We need a side rail for a cargo robot's load bay. Two are used per robot, 400 a year, and I'd like one piece to fit either side. The camera's leads run inside it.

Lengths are from the front end, depths from the top face.
- Front: a threaded plug will be fixed inside, with its bolt 17 mm down.
- Strut: a 70 mm wide, 6 mm thick steel plate enters from below, centred at 292 mm. It lies inside the wall facing the bay and has M6 threads at 273 and 311 mm, 15 mm down.
- Rear: a crossbar's leg, 36 mm wide and 45 mm deep at the joint, butts on at 655 mm. Its 8 mm thick, 29 mm wide tongue slides in under the top, with M8 threads at 597 and 632 mm.
- A closing strip under the rear part has three 30 mm tabs, at 400, 480 and 565 mm.

Someone may press down with 300 N on the crossbar, 88 mm behind the rail. Outdoors, wet.

The strut comes from below and the leads need a covered way, so the rail is a channel, open downward. I fold it from 1.5 mm mild steel S235: 36 mm wide, 33 mm deep and 655 mm long.

The worst bending is over the strut: 300 N × 451 mm = 135 N m. The open channel has about 790 mm³, which gives 171 MPa against a yield of 235.

From 380 mm back the side walls deepen at 2.5 degrees, to 45 mm at the rear, so they meet the crossbar's leg without a step.

The 6.6 mm strut holes go through both side walls. Only the pair toward the bay is used, but the same piece then fits left and right. Two 9 mm holes in the top take the tongue's M8 bolts.

Notches 30.4 mm long in the lower edges locate the closing strip's tabs for welding. A 42 × 10 mm slot also goes through both walls near the rear.

Flat cutting puts all these holes in before the two folds.

The part in build123d (millimetres):

```python
"""Rail. y runs toward the rear, with y = 0 lying 320 mm behind the front end; z = 0 is the top face."""

import math
from build123d import *

SIDES = (-1, 1)
SKIN_T = 1.5
CLEAR = {3: 3.4, 4: 4.5, 5: 5.5, 6: 6.6, 8: 9, 10: 11}
TUBE_Y = (-28, 176)
RAIL_W = 36
RAIL_H = 33
RAIL_FRONT, RAIL_REAR, RAIL_KINK, RAIL_FLARE = -320, 335, 60, 2.5
RAIL_TABS, TAB_L, RAIL_WINDOW = (80, 160, 245), 30, (286, 31, 42, 10)
RAIL_BOLTS = (277, 312)
RAIL_DEEP = RAIL_H + (RAIL_REAR - RAIL_KINK) * math.tan(math.radians(RAIL_FLARE))
STRUT_BOLT_SPAN = 38
STRUT_BOLT_DROP = 15
ACROSS = Plane((0, 0, 0), (-1, 0, 0), (0, 1, 0))


def outline(points, radius=0):
    turn = sum(a[0] * b[1] - a[1] * b[0] for a, b in zip(points, [*points[1:], points[0]]))
    with BuildSketch() as sketch:
        Polygon(*(points if turn > 0 else points[::-1]), align=None)
        if radius:
            fillet(sketch.vertices(), radius)
    return sketch.sketch


def flats(plane, corners):
    """The plane of each flat of a folded sheet: x along the profile, y along the folds, z into the metal."""
    points = [plane.from_local_coords(c) for c in corners]
    return [Plane(a, (b - a).normalized(), (b - a).cross(plane.z_dir).normalized()) for a, b in zip(points, points[1:])]


def folded(plane, corners, t, spans):
    """Sheet of thickness t on the right of a profile, bent with an inside radius of t. spans: its two edges at each corner."""
    faces = flats(plane, corners)
    spans = spans if isinstance(spans, list) else [spans] * len(corners)
    turns = [0, *(math.atan2(a.x_dir.cross(b.x_dir).dot(plane.z_dir), a.x_dir.dot(b.x_dir)) for a, b in zip(faces, faces[1:])), 0]
    backs = [(t if turn > 0 else 2 * t) * math.tan(abs(turn) / 2) for turn in turns]
    with BuildPart() as sheet:
        for k, face in enumerate(faces):
            end, turn = math.dist(corners[k], corners[k + 1]) - backs[k + 1], turns[k + 1]
            (a, b), (c, d) = spans[k], spans[k + 1]
            extrude(face * outline([(backs[k], a), (end, c), (end, d), (backs[k], b)]), t, face.z_dir)
            if turn:
                edge = Face(Wire.make_polygon([face.from_local_coords((end, y, z)) for y, z in ((c, 0), (d, 0), (d, t), (c, t))]))
                revolve(edge, Axis(face.from_local_coords((end, 0, -t if turn > 0 else 2 * t)), plane.z_dir * turn), math.degrees(abs(turn)))
    return sheet.part


def on_flare(y):
    """The place on the rails' lower edge behind the kink, in the side view."""
    return Location((RAIL_KINK, -RAIL_H), -RAIL_FLARE) * Location((y - RAIL_KINK, 0))


half = RAIL_W / 2
with BuildPart() as rail:
    add(folded(ACROSS, [(-half, -RAIL_H), (-half, 0), (half, 0), (half, -RAIL_H)], SKIN_T, (RAIL_FRONT, RAIL_REAR)))
    for x in (-half, half - SKIN_T):
        with BuildSketch(Plane.YZ.offset(x)):
            add(outline([(RAIL_KINK, -RAIL_H), (RAIL_REAR, -RAIL_DEEP), (RAIL_REAR, -RAIL_H)]))
        extrude(amount=SKIN_T)
    with BuildSketch(Plane.YZ):
        with Locations(*[on_flare(y) for y in RAIL_TABS]):
            Rectangle(TAB_L + 0.4, 4 * SKIN_T)
        with Locations((RAIL_WINDOW[0], -RAIL_WINDOW[1])):
            SlotOverall(*RAIL_WINDOW[2:])
        with Locations(*[(TUBE_Y[0] + e * STRUT_BOLT_SPAN / 2, -STRUT_BOLT_DROP) for e in SIDES]):
            Circle(CLEAR[6] / 2)
    extrude(amount=half, both=True, mode=Mode.SUBTRACT)
    with BuildSketch(), Locations(*[(0, y) for y in RAIL_BOLTS]):
        Circle(CLEAR[8] / 2)
    extrude(amount=-SKIN_T, mode=Mode.SUBTRACT)

result = rail.part
```
